This is the link between shoulder and elbow of a 6 kg robot arm, 1,000 a year. x runs from the shoulder axis to the elbow axis at 360 mm; z = 0 is the robot's middle plane.

- Shoulder wheel: end face at z = −60, looking to +z, 78 mm spigot 6 mm long, 44 mm bore for the harness, eight M8 threads 20 mm deep on a 62 mm circle, an 8 mm pin 31 mm off centre.
- Elbow reducer: flange 115 mm across, seating at z = 89 from below, body 90 mm, twelve M4 holes on 102 mm.
- Elbow motor: at x = 95, 60 mm square, reaching from z = 104 down to −24. It hangs from a 6 mm plate that three M5 screws hold down at z = 104. Its 9 mm belt runs at z = 125.5 and must be changeable.
- The upper arm swings below z = 70 at the elbow, all but its stop buffer, which is 24 mm across, stands 86 mm from the elbow axis and reaches up to z = 81. The link needs lugs that meet it just past 140° either way from straight.
- Two stop buffers on the shoulder case, 32 mm across and 70 mm from the shoulder axis, reach from z = −67 up to −47. The link needs a lug that meets them just past the ends of its travel, 90° back and 110° forward from upright.
- Harness rail: lies on the link at z = 140, on two M5 screws. Valve conduit: an M20 × 1.5 gland at x = 160, from below. Other equipment: a pad on the elbow's side with two M5 threads, 16 mm apart.

The shoulder brings up to 560 N m, and fast base turns twist the link with about 100 N m. Oil mist. Harness and belt run inside, under a cover.

Motor, belt and harness all lie inside, so the link is a trough, and a trough twists easily. I close it again: a 7 mm deck spans it between the two pulleys, and a 6 mm cross wall with a window for the belt stands at its root. The estimate is 1.6 mrad under 100 N m, still to be tested.

A356 in sand suits the cored rooms. Walls are 7 mm, the floor under the elbow motor 6 mm, and the trough is 56 mm deep outside, from z = 84 to 140, beyond the upper arm. A 110 mm barrel reaches down to the shoulder. Its end is 12 mm thick under the screws, so M8 × 30 of class 10.9 on washers engage 16 mm. At 25 kN each they hold 8 × 25 × 0.12 × 31 = 744 N m by friction, against 560.

The elbow seat has a 12 mm ring, tapped through for the reducer's M4 screws. Fourteen M5 threads round the open face take the cover, which comes off for the belt.

CAD program (build123d, mm):

```python
"""Lower arm."""

import math
from collections import namedtuple
from functools import cache
from build123d import *

Holes = namedtuple("Holes", "plane points steps kind through pitch", defaults=("plain", False, None))


def polar(radius, angle, centre=(0, 0)):
    return centre[0] + radius * math.cos(math.radians(angle)), centre[1] + radius * math.sin(math.radians(angle))


def bolt_circle(diameter, count, start=0, centre=(0, 0)):
    return [polar(diameter / 2, start + k * 360 / count, centre) for k in range(count)]


def corners(x, y, centre=(0, 0)):
    return [(centre[0] + i * x, centre[1] + j * y) for i, j in ((1, 1), (-1, 1), (-1, -1), (1, -1))]


LOWER_ARM = 360
WRIST = 65
DRAFT = math.tan(math.radians(1.5))
STOCK = 2.5  # on cast faces that are machined
LEAD_IN = 0.5
LARGE_DOWEL_SLIP = 8.07
PITCH = {3: 0.5, 4: 0.7, 5: 0.8, 6: 1, 8: 1.25, 10: 1.5, 12: 1.75}
CLEARANCE = {3: 3.4, 4: 4.5, 5: 5.5, 6: 6.6, 8: 9, 10: 11, 12: 13}
OUTPUT_BORE = 44
OUTPUT_PILOT, PILOT_DEPTH = 78, 4  # the pilot centres each main joint, and one diamond pin clocks it
OUTPUT_SCREWS, OUTPUT_DOWEL = bolt_circle(62, 8, 22.5), polar(31, 0)
OUTPUT_DOWEL_OUT = 8
CASE_PAD = 87
CASE_RADIUS = 100
BASE_HEIGHT = 70
ARM = [(LOWER_ARM, 0, 70), (270, 262, -200), (110, -434, 500), (-22, -6, 70), (165, -552, -500)]
ARM_FACE, ARM_BACK, ARM_WALL = 140, 84, 7
ARM_SCREWS, ARM_SCREW_INSET = 14, 7
BARREL_RADIUS, BARREL_END, BARREL_FLOOR = 55, -64, -48
ELBOW = (LOWER_ARM, 0)
ELBOW_MOTOR_AT = 95
ELBOW_MOTOR_FACE = 104
ELBOW_PLATE_SEATS = [(132, 42), (76, 45), (76, -41), (132, -28)]
ELBOW_PLATE_SCREWS = ELBOW_PLATE_SEATS[:3]  # the belt runs over the fourth seat
ELBOW_RIM = 70
ELBOW_SEAT = 89
ELBOW_PAD_ANGLE, ELBOW_PAD_HEIGHT, ELBOW_PAD_HALF, ELBOW_PAD_SCREWS = 75, 74, 15, (8, 104)  # equipment pad on the elbow; its two threads, across and along
DECK_START, CROSS_WALL, DECK_OPENING, BELT_WINDOW = 143, 6, [(LOWER_ARM, 0, 56), (312, 0, 22)], (35, 118)  # the window: half width, sill
RAIL_SCREWS, DECK_HOLE, DECK_HOLE_AT = [(195, -15), (270, 15)], 18, (236, 44)  # the valves' leads come up through the hole
ARM_SOCKET_AT = (160, 0)  # where the conduit leaves
REDUCER_FLANGE = 115
REDUCER_BODY = 90
REDUCER_SCREWS = bolt_circle(102, 12)
HOUSING_SIDE = 66
NOSE_RING = 124
NOSE_RING_END = 135
ELBOW_DAMPER_AT = 86
FOREARM_START = 137
FOREARM_RADIUS = 59
HEAD_RADIUS = 51
CHEEK_INSIDE = 29
FLANGE_BEARINGS_AT = (29, 40)
CARTRIDGE_ENDS = (FLANGE_BEARINGS_AT[0], 56.5)
FLANGE = 50
FLANGE_THICK = 8
PANEL_THREADS = {"power": 32, "signal": 16, "user": 20, "air": 14, "button": 16}  # the conduit's gland takes the M20, "user"


def outline(circles, inset=0.0, z=0.0):
    """The face inside a band that runs anticlockwise round circles (x, y, radius); a negative radius is a hollow."""
    rounds = [(Vector(x, y, z), r - inset) for x, y, r in circles]
    normals = []
    for (a, ra), (b, rb) in zip(rounds, rounds[1:] + rounds[:1]):
        way, lean = (b - a).normalized(), (ra - rb) / (b - a).length
        normals.append(way * lean + Vector(way.Y, -way.X) * math.sqrt(1 - lean * lean))
    edges = []
    for k, (centre, r) in enumerate(rounds):
        come, go, (following, r_next) = normals[k - 1], normals[k], rounds[(k + 1) % len(rounds)]
        sweep = math.degrees(math.atan2(go.Y, go.X) - math.atan2(come.Y, come.X)) % math.copysign(360, r)
        edges.append(Edge.make_three_point_arc(centre + come * r, centre + come.rotate(Axis.Z, sweep / 2) * r, centre + go * r))
        edges.append(Edge.make_line(centre + go * r, following + go * r_next))
    return Face(Wire(edges))


def rounded(x, y, radius, centre=(0, 0)):
    """Circles of a rectangle with half sides x and y and round corners."""
    return [(*p, radius) for p in corners(x - radius, y - radius, centre)]


def at_level(shape, z):
    return [e for e in shape.edges() if all(abs(e.position_at(t).Z - z) < 1e-4 for t in (0, 0.3, 0.7))]


def drafted(circles, z0, z1, edge=0.0, inset=0.0, draft=DRAFT):
    """A boss or pocket on one circle or an outline: it narrows from z0 to z1, where its edge is rounded."""
    less = inset + abs(z1 - z0) * draft
    if len(circles) == 1:
        x, y, r = circles[0]
        solid = Pos(x, y) * turned([(0, z0), (2 * (r - inset), z0), (2 * (r - less), z1), (0, z1)])
    elif draft:
        solid = Solid.make_loft([outline(circles, inset, z0).outer_wire(), outline(circles, less, z1).outer_wire()], ruled=True)
    else:
        solid = Solid.extrude(outline(circles, inset, z0), (0, 0, z1 - z0))
    return solid.fillet(edge, at_level(solid, z1)) if edge else solid


def chamfered(profile):
    """The corners (diameter, z) of a closed half section; a third number chamfers that corner."""
    points = []
    for k, (d, z, *size) in enumerate(profile):
        for other in (profile[k - 1], profile[(k + 1) % len(profile)]) if size else ():
            part = size[0] / math.hypot((other[0] - d) / 2, other[1] - z)
            points.append((d + (other[0] - d) * part, z + (other[1] - z) * part))
        if not size:
            points.append((d, z))
    return points


def half_section(profile):
    return Face(Wire.make_polygon([(d / 2, 0, z) for d, z in chamfered(profile)]))


def turned(profile):
    return Solid.revolve(half_section(profile), 360, Axis.Z)


def rod(diameter, z0, z1, at=(0, 0)):
    return Solid.make_cylinder(diameter / 2, abs(z1 - z0), Plane((*at, min(z0, z1))))


def brick(x0, x1, y0, y1, z0, z1):
    return Solid.make_box(x1 - x0, y1 - y0, z1 - z0, Plane((x0, y0, z0)))


def above(z):
    return Plane.XY.offset(z)


def below(z):
    return Plane((0, 0, z), x_dir=(1, 0, 0), z_dir=(0, 0, -1))


def flipped(points):
    """Places (x, y) as a plane that looks down sees them."""
    return [(x, -y) for x, y in points]


def tapped(plane, points, size, depth, through=False, pitch=None):
    pitch = pitch or PITCH[size]
    return Holes(plane, points, [(size, depth)] + ([] if through else [(round(size - pitch + 0.001, 1), depth + 2 * pitch)]), "tapped", through, pitch)


def passing(plane, points, size, depth, seat=None):
    """Clearance holes for screws; seat is the (diameter, depth) of a counterbore or spot face."""
    return Holes(plane, points, ([seat] if seat else []) + [(CLEARANCE[size], depth)], "plain", True)


def bored(plane, points, *steps, through=False):
    return Holes(plane, points, list(steps), "bored", through)


def drill(*sets):
    """Cuts sets of holes in the part that is being built. Seats get their lead-in."""
    for holes in sets:
        first = holes.steps[0][0]
        mouth = {"sunk": 0.5 * first, "bored": LEAD_IN, "mouth": LEAD_IN, "reamed": 0.3}.get(holes.kind, 0)
        profile, top = [(0, 0)] + ([(first + 2 * mouth, 0)] if mouth else []), mouth
        for d, depth in holes.steps:
            profile += [(d, -top), (d, -depth)]
            top = depth
        cutter = turned(profile + [(0, -top)])
        add([holes.plane * Pos(x, y) * cutter for x, y in holes.points], mode=Mode.SUBTRACT)


def cut(*solids):
    for solid in solids:
        add(solid, mode=Mode.SUBTRACT)


def blend(body, solid, radius):
    """Adds the solid, with a fillet where it meets the body."""
    before = body.part
    add(solid)
    fillet(new_edges(before, solid, combined=body.part), radius)


def face_off(plane):
    """Takes away all that lies beyond the plane."""
    cut(plane * brick(-700, 700, -700, 700, 0, 300))


def zero_mark(plane, at=(0, 0)):
    return Holes(plane, [at], [(3, 1.5)])


def radial(radius, angle, z, centre=(0, 0)):
    return Plane((*polar(radius, angle, centre), z), z_dir=(*polar(1, angle), 0))


ZERO_MARKS = {"Base": [zero_mark(above(BASE_HEIGHT), (CASE_RADIUS + 6, 0))], "Turntable lid": [zero_mark(radial(CASE_RADIUS, 0, -7))],
              "Shoulder case": [zero_mark(above(CASE_PAD), (58, 0))], "Lower arm": [zero_mark(radial(51, -90, BARREL_END + 6)), zero_mark(radial(67.6, 0, ELBOW_RIM + 5, ELBOW))],
              "Upper housing": [zero_mark(Plane((-HOUSING_SIDE, 70, 0), z_dir=(-1, 0, 0)))], "Nose ring": [zero_mark(radial(NOSE_RING / 2, 90, NOSE_RING_END - 4))],
              "Forearm": [zero_mark(radial(FOREARM_RADIUS, 90, FOREARM_START + 5))], "Wrist fork": [zero_mark(Plane.YZ.offset(HEAD_RADIUS), (-CHEEK_INSIDE - 5, 0))],
              "Flange cartridge": [zero_mark(radial((FLANGE - 1) / 2, -90, CARTRIDGE_ENDS[1] - 3))], "Tool flange": [zero_mark(radial(FLANGE / 2, 90, WRIST - FLANGE_THICK / 2))]}


@cache
def lower_arm_outside():
    with BuildPart() as body:
        add(drafted(ARM, ARM_FACE + STOCK, ARM_BACK, 14))
        blend(body, drafted([(LOWER_ARM, 0, 68.5)], ARM_BACK + 30, ELBOW_RIM - STOCK, 3), 6)
        add(Pos(*ELBOW) * Rot(0, 0, ELBOW_PAD_ANGLE) * drafted(rounded(6, ELBOW_PAD_HALF, 4, (ELBOW_PAD_HEIGHT - 6, 0)), ARM_FACE + STOCK, ARM_BACK + 2, 2))
        with BuildPart(mode=Mode.PRIVATE) as barrel:
            add(drafted([(0, 0, BARREL_RADIUS)], ARM_BACK + 16, BARREL_END - STOCK, 4))
            blend(barrel, drafted([(0, 0, 48), (ELBOW_MOTOR_AT, 0, 44)], ARM_BACK + 16, -35, 12), 8)  # round the elbow motor
        blend(body, barrel.part, 6)
        add(drafted([(40, 0, 11), (72, 0, 11)], -25, BARREL_END + 1, 3))  # meets the shoulder dampers
        add(drafted([(*ARM_SOCKET_AT, 15)], ARM_BACK + 4, ARM_BACK - 1 - STOCK))
        for angle in (158, 202):
            add(drafted([(*polar(60, angle, (LOWER_ARM, 0)), 12), (*polar(ELBOW_DAMPER_AT, angle, (LOWER_ARM, 0)), 12)], ARM_BACK + 4, ELBOW_RIM + 1, 3))  # meets the elbow damper
    return body.part


def moved(points, by):
    return [(x + by[0], y + by[1]) for x, y in points]


@cache
def arm_screws():
    """Evenly spaced along the cover's edge."""
    line = outline(ARM, ARM_SCREW_INSET).outer_wire()
    return [tuple(round(v, 1) for v in tuple(line.position_at((k + 0.35) / ARM_SCREWS))[:2]) for k in range(ARM_SCREWS)]


ELBOW_WALL = 12
LOWER_ARM_HOLES = [tapped(above(ARM_FACE), arm_screws(), 5, 12), tapped(above(ARM_FACE), RAIL_SCREWS, 5, ARM_WALL, True),
                   Holes(above(ELBOW_MOTOR_FACE + STOCK), ELBOW_PLATE_SEATS, [(21, STOCK)]),
                   tapped(above(ELBOW_MOTOR_FACE), ELBOW_PLATE_SCREWS, 5, 11.5),
                   Holes(above(BARREL_FLOOR + STOCK), OUTPUT_SCREWS, [(20, STOCK)]),
                   bored(below(BARREL_END), [(0, 0)], (OUTPUT_PILOT, PILOT_DEPTH)),
                   passing(below(BARREL_END + PILOT_DEPTH), OUTPUT_SCREWS, 8, BARREL_FLOOR - BARREL_END),
                   Holes(below(BARREL_END + PILOT_DEPTH), [OUTPUT_DOWEL], [(LARGE_DOWEL_SLIP, OUTPUT_DOWEL_OUT + 0.5)], "reamed"),
                   Holes(below(ELBOW_RIM), [ELBOW], [(REDUCER_FLANGE + 2, ELBOW_SEAT - ELBOW_RIM)]),
                   bored(below(ELBOW_SEAT), [ELBOW], (REDUCER_BODY, ELBOW_WALL + 1), through=True),
                   tapped(below(ELBOW_SEAT), moved(REDUCER_SCREWS, ELBOW), 4, ELBOW_WALL, True),
                   tapped(Plane((*polar(ELBOW_PAD_HEIGHT - 0.9, ELBOW_PAD_ANGLE, ELBOW), ELBOW_PAD_SCREWS[1]), x_dir=(0, 0, 1), z_dir=(*polar(1, ELBOW_PAD_ANGLE), 0)), [(0, side * ELBOW_PAD_SCREWS[0]) for side in (-1, 1)], 5, 7),
                   Holes(below(ARM_BACK - 1 - STOCK), flipped([ARM_SOCKET_AT]), [(32, STOCK)]),
                   tapped(below(ARM_BACK - 1), flipped([ARM_SOCKET_AT]), PANEL_THREADS["user"], ARM_WALL + 1, True, 1.5)]


@cache
def lower_arm_room():
    floor, top = ARM_BACK + ARM_WALL, ARM_FACE + STOCK
    with BuildPart() as room:
        add(drafted(ARM, top, floor, 7, ARM_WALL))
        add(drafted([(0, 0, BARREL_RADIUS - ARM_WALL)], floor + 8, BARREL_FLOOR + STOCK, 3))
        add(drafted([(0, 0, 41), (ELBOW_MOTOR_AT, 0, 37)], floor + 8, -29, 4))
        cut(drafted([(*ELBOW, 66)], ARM_BACK, ELBOW_SEAT + ELBOW_WALL))
        cut(*[drafted([(*p, 7)], ARM_BACK, top + 1) for p in arm_screws()])
        with BuildPart(mode=Mode.SUBTRACT):
            add(brick(DECK_START, DECK_START + CROSS_WALL, -80, 80, ARM_BACK, top + 1))
            cut(Plane.YZ * drafted(rounded(BELT_WINDOW[0], 15, 3, (0, BELT_WINDOW[1] + 15)), DECK_START, DECK_START + CROSS_WALL, draft=0))
            add(brick(DECK_START, LOWER_ARM - 15, -80, 80, ARM_FACE - ARM_WALL, top + 1))
            cut(drafted(DECK_OPENING, top + 1, floor), drafted([(*DECK_HOLE_AT, DECK_HOLE / 2)], top + 1, floor))
        cut(*[drafted([(x, y, 5.5), (x, y + math.copysign(20, y), 5.5)], ARM_BACK, ELBOW_MOTOR_FACE + STOCK) for x, y in ELBOW_PLATE_SEATS])
        add(drafted([(0, 0, OUTPUT_BORE / 2 - 2)], 0, BARREL_END - STOCK))
        add(drafted([(*ELBOW, REDUCER_BODY / 2 - STOCK)], ELBOW_SEAT + ELBOW_WALL + 1, ARM_BACK))
        add(drafted([(*ELBOW, REDUCER_FLANGE / 2 - 1)], ELBOW_RIM - STOCK, ELBOW_SEAT - STOCK))
    return room.part


@cache
def lower_arm_casting():
    with BuildPart() as part:
        add(lower_arm_outside())
        cut(lower_arm_room())
    return part.part


with BuildPart() as part:
    add(lower_arm_casting())
    face_off(above(ARM_FACE))
    face_off(below(BARREL_END))
    cut(rod(140, ELBOW_RIM - STOCK, ELBOW_RIM, ELBOW))
    drill(*LOWER_ARM_HOLES, *ZERO_MARKS["Lower arm"])

result = part.part
```
